- A torsion spring helps to lift a robot's neck. This part supports the spring's fixed foot above the chassis.
- Datum: the chassis's top face and the foot's centre line.
- Foot: straight, level steel wire of 4.5 mm. Its underside is 24.35 mm above the chassis, and it ends 7 mm past the middle of the seat.
- The foot presses down with 110 N at most and slides a little lengthwise as the spring winds.
- In assembly the neck comes down from above with the spring nearly slack, and the foot must find its place unseen.
- Chassis: 1.9 mm steel, with two 4.5 mm holes 22 mm apart, square to the wire. Screws come from below.
- 100 a year; dry, indoors.

The load only pushes down, so this is a small pedestal with a slot on top. The slot is 5.1 mm wide for the 4.5 mm wire and open at both ends, which lets the foot slide. Above the first 5 mm its sides flare to 11 mm, and the foot finds its way in as the neck is lowered.

The wire is round and the slot's floor is flat, so on a seat 10 mm thick it bears at first on a strip only about 0.25 mm wide: 110 / (0.25 x 10) = 44 MPa, which is about the yield strength of printed nylon. The wire therefore beds in a little. Once the strip is 1 mm wide, the pressure is down to 110 / (1 x 10) = 11 MPa, and the groove is only 1 x 1 / (8 x 2.25) = 0.06 mm deep, which the spring doesn't notice. Nylon bears that and slides well against steel. The body widens from 15 mm at the slot to 32 mm at the base, so the wire can't tip it sideways, and it leaves room for two screws 22 mm apart. These are thread-forming screws in 3.1 mm holes, so no inserts are needed.

The profile could be milled from sheet, but printing it from nylon powder beside other parts takes no set-up for 100 pieces.

The part in FreeCAD (millimetres):

```python
"""Spring seat. The spring's foot lies in its slot, and presses down with 110 N at most."""

import FreeCAD as App
import Part
from FreeCAD import Vector

SHOULDER = (-162, 121)  # y, z
CHASSIS_Z = 75.5
CHASSIS_T = 1.9
CHASSIS_TOP = CHASSIS_Z + CHASSIS_T
SPRING_WIRE = 4.5
SPRING_R = 17
SPRING_SEAT_T = 10
SPRING_SEAT_PITCH = 22


def rounds(points, d, z0, z1):
    """Round bosses or holes from z0 to z1."""
    return [Part.makeCylinder(d / 2, z1 - z0, Vector(x, y, z0)) for x, y in points]


floor, slot, foot = SHOULDER[1] - SPRING_R - SPRING_WIRE / 2 - CHASSIS_TOP, SPRING_WIRE / 2 + 0.3, SPRING_SEAT_PITCH / 2 + 5
right = [(foot, 0), (foot, 14), (slot + 5, floor), (slot + 5, floor + 9), (slot + 3, floor + 9), (slot, floor + 5), (slot, floor)]
outline = right + [(-x, z) for x, z in right[::-1]]
profile = Part.makePolygon([Vector(x, -SPRING_SEAT_T / 2, z) for x, z in outline + outline[:1]])
seat = Part.Face(profile).extrude(Vector(0, SPRING_SEAT_T, 0))
seat = seat.cut(rounds([(side * SPRING_SEAT_PITCH / 2, 0) for side in (1, -1)], 3.1, 0, 22))

result = seat
Part.show(result)
```
